Seal wanted between a flat steel plate and the machined rear face of a cast-iron robot base. All sockets sit on the plate.

- Plate: 300 x 160 mm with 14 mm corners, 4.76 mm thick.
- Opening behind it: 256 x 116 mm with 20 mm corners, on the same centre.
- Six M6 screws, at 138 mm left, 0 and 138 mm right of the centre, each 70 mm above and below it.
- IP67 against water and grinding grit. Gear oil may drip on it from a drain fitting.
- No movement. The plate comes off for service.
- Quantity: 1,500 a year.

Oil and water together point to NBR, and a flat outline in sheet rubber is cut in one stroke on a steel-rule die.

The sheet is 1.5 mm thick and is squeezed to about 1.2 mm, or 20%. A full-width seal would spread the force of six M6 screws over the whole 22 mm land. I keep a band 10 mm wide along the plate's edge, so the same force presses harder.

The screws lie only 10 to 12 mm from the edge, so their holes would break out of a plain band's inner edge. Round each one the rubber widens to a lobe of 8.5 mm radius, which leaves 5.2 mm of rubber on the inner side of the 6.6 mm hole. The lobes end 3.5 mm or more short of the opening, so all the rubber is backed by iron.

The part in CadQuery (millimetres):

```python
"""Connector plate gasket."""

import math
import cadquery as cq

GASKET = 1.5
CLEAR = {3: 3.4, 4: 4.5, 5: 5.5, 6: 6.6, 8: 9, 10: 11, 12: 13.5, 16: 17.5, 20: 22, 24: 26}
CONNECTOR_PLATE = (300, 160)
CORNER = 14
PANEL_HOLES = [(y, z) for y in (-138, 0, 138) for z in (-70, 70)]

wide, screws, thread = 10, PANEL_HOLES, 6
radius = thread + 2.5  # of the lobe round a screw

# The lobes at the middle screws widen toward the edge, to a circle 3 mm larger in radius.
screw_z, outer_z = 70, 95
lean = math.asin(3 / (outer_z - screw_z))
x1, z1 = radius * math.cos(lean), screw_z - radius * math.sin(lean)
x2, z2 = (radius + 3) * math.cos(lean), outer_z - (radius + 3) * math.sin(lean)
middle_lobe = (
    cq.Workplane("XY")
    .moveTo(-x1, z1)
    .threePointArc((0, screw_z - radius), (x1, z1))
    .lineTo(x2, z2)
    .lineTo(-x2, z2)
    .close()
    .extrude(GASKET)
)
corner_lobes = (
    cq.Workplane("XY")
    .pushPoints([p for p in screws if p[0] != 0])
    .circle(radius)
    .extrude(GASKET)
)

opening = (
    cq.Workplane("XY")
    .rect(CONNECTOR_PLATE[0] - 2 * wide, CONNECTOR_PLATE[1] - 2 * wide)
    .extrude(GASKET)
    .cut(corner_lobes)
    .cut(middle_lobe)
    .cut(middle_lobe.mirror("XZ"))
)

result = (
    cq.Workplane("XY")
    .rect(*CONNECTOR_PLATE)
    .extrude(GASKET)
    .edges("|Z")
    .fillet(CORNER)
    .cut(opening)
    .cut(cq.Workplane("XY").pushPoints(screws).circle(CLEAR[thread] / 2).extrude(GASKET))
)
```
